A walking robot arm grips this ring to stand on it. Heights are from the mating face, angles from the first hook.

- The arm's nose is 200 mm across and bears on the rim outside 184 mm. Three notches at 60°, 180° and 300°, 80 to 90 mm out, are 56 mm wide at the face and 15 mm deep, with flanks at 30° to the axis. They take up to 484 N m of twist from the drives, and 750 N m when a brake stops the arm.
- Three hooks, 48 mm wide, at 0°, 120° and 240° enter within 75 mm radius, then spread to 93 mm. They pull with 5 kN each on a surface 18.4 mm down, at radius 76 to 79 mm. Their tips reach 29.4 mm down.
- Spring pins, also reaching 29.4 mm down, meet a board 8.6 mm above the mounting plate.
- Six M8 screws come from below at radius 92 mm, 26° to each side of the notches. The nose's own M5 screws, with 8.5 mm heads, lie in line. They must be undone through the ring, and back out 4.4 mm into it.
- A 6 mm pin stands 6 mm out of the nose at radius 91.5 mm, 95°.
- 20 a year.

Pins and board fix the height: 29.4 + 8.6 = 38 mm. Hooks will slide on this ring at every step, so I choose 304 stainless over aluminium. It is turned, then milled and drilled.

The bore is 151 mm at the three lips, which the folded hooks just pass, with a 5 mm lead-in. Between the lips it is relieved to 162 mm. Under each lip a pocket 58 mm wide lets the hook swing out. The lip left above is 18.4 mm thick; as a bridge with 5 kN in its middle it sees about 50 MPa.

Three lobes, 14.5 mm high with 30° flanks, centre the nose and take the twist: 750 / 3 / 0.086 = 2.9 kN each at a brake stop.

The M8 threads run 17.5 mm up from below. Their core holes go on through to 10 mm counterbores in the mating face. With the ring unbolted, a key reaches the nose's screws through them. A 9 mm hole receives the pin, so the arm seats one way round only.

CAD program (CadQuery, mm):

```python
"""Fixture ring. z runs up from the mounting plate; the mating face is at z = 38.

NOSE_END and HOOK_Z count from the flange behind the arm's nose, where the mating face is at 164.6.
"""

import math
import cadquery as cq

PITCH = {2: 0.4, 2.5: 0.45, 3: 0.5, 4: 0.7, 5: 0.8, 6: 1, 8: 1.25}
HEAD_ROOM = {4: 8, 5: 10, 8: 15}  # counterbores
SHELL_D = 200
SHELL_L = 144
FACETS = (60, 180, 300)
NOSE_T = 20.6
NOSE_SCREW_R = 92
NOSE_SCREW_AT = 26
NOSE_END = SHELL_L + NOSE_T
LOBE_W, LOBE_H, LOBE_X, LOBE_DRAFT = 56, 14.5, 82, 30
KEY_OUT = 6
KEY_R = 91.5
KEY_AT = 95
KEY_HOLE = 9
HOOK_Z = 183
FIXTURE_H, FIXTURE_LIP, SLOT_W = 38, 75.5, 58
FIXTURE_THREAD, FIXTURE_SINK = 17.5, 6  # its screw holes go through, in line with the nose's: unbolted, a latched fixture lets those screws out
FIXTURE_BORE, RELIEF_R, RELIEF_HALF, LIP_LEAD = 162, 11, 40, 5  # the bore is relieved between the three lips


def polar(r, angle):
    return r * math.cos(math.radians(angle)), r * math.sin(math.radians(angle))


NOSE_SCREWS = [polar(NOSE_SCREW_R, a + s * NOSE_SCREW_AT) for a in FACETS for s in (-1, 1)]


def relief(angle):
    """An arc-shaped slot that relieves the bore around the angle."""
    outer = FIXTURE_BORE / 2
    inner = outer - 2 * RELIEF_R
    start, end = angle - RELIEF_HALF, angle + RELIEF_HALF
    return (
        cq.Workplane("XY")
        .moveTo(*polar(outer, start))
        .threePointArc(polar(outer, angle), polar(outer, end))
        .tangentArcPoint(polar(inner, end), relative=False)
        .threePointArc(polar(inner, angle), polar(inner, start))
        .tangentArcPoint(polar(outer, start), relative=False)
        .close()
        .extrude(FIXTURE_H)
    )


# A guide lobe, drafted on its sides and its inner face
draft = LOBE_H * math.tan(math.radians(LOBE_DRAFT))
lobe = (
    cq.Workplane("YZ", origin=(LOBE_X, 0, FIXTURE_H))
    .polyline([
        (-LOBE_W / 2, 0),
        (LOBE_W / 2, 0),
        (LOBE_W / 2 - draft, LOBE_H),
        (-LOBE_W / 2 + draft, LOBE_H),
    ])
    .close()
    .extrude(SHELL_D / 2 - LOBE_X)
)
lobe_side = (
    cq.Workplane("XZ", origin=(LOBE_X, 0, FIXTURE_H))
    .polyline([(0, 0), (SHELL_D / 2, 0), (SHELL_D / 2, LOBE_H), (draft, LOBE_H)])
    .close()
    .extrude(LOBE_W, both=True)
)
lobe = lobe.intersect(lobe_side).intersect(
    cq.Workplane("XY").circle(SHELL_D / 2).extrude(2 * FIXTURE_H)
)

ring = cq.Workplane("XY").circle(SHELL_D / 2).extrude(FIXTURE_H)
for a in FACETS:
    ring = ring.union(lobe.rotate((0, 0, 0), (0, 0, 1), a))

bore = (
    cq.Workplane("XZ")
    .polyline([
        (0, 0),
        (FIXTURE_LIP, 0),
        (FIXTURE_LIP, FIXTURE_H - LIP_LEAD),
        (FIXTURE_LIP + LIP_LEAD, FIXTURE_H),  # lead-in on the lips
        (0, FIXTURE_H),
    ])
    .close()
    .revolve(360, (0, 0, 0), (0, 1, 0))
)
ring = ring.cut(bore)
for a in FACETS:
    ring = ring.cut(relief(a))

# the hooks reach in here
ring = ring.cut(
    cq.Workplane("XY")
    .polarArray(SHELL_D / 2 - 15, 0, 360, 3)
    .rect(50, SLOT_W)
    .extrude(NOSE_END + FIXTURE_H - HOOK_Z)
)

ring = ring.cut(cq.Workplane("XY").pushPoints(NOSE_SCREWS).circle(8 / 2).extrude(FIXTURE_THREAD))
mating_face = cq.Workplane("XY", origin=(0, 0, FIXTURE_H))
ring = (
    ring.copyWorkplane(mating_face)
    .pushPoints(NOSE_SCREWS)
    .cboreHole(8 - PITCH[8], HEAD_ROOM[5], FIXTURE_SINK)
)
ring = (
    ring.copyWorkplane(mating_face)
    .pushPoints([polar(KEY_R, KEY_AT)])
    .hole(KEY_HOLE, KEY_OUT + 1)
)

result = ring
```
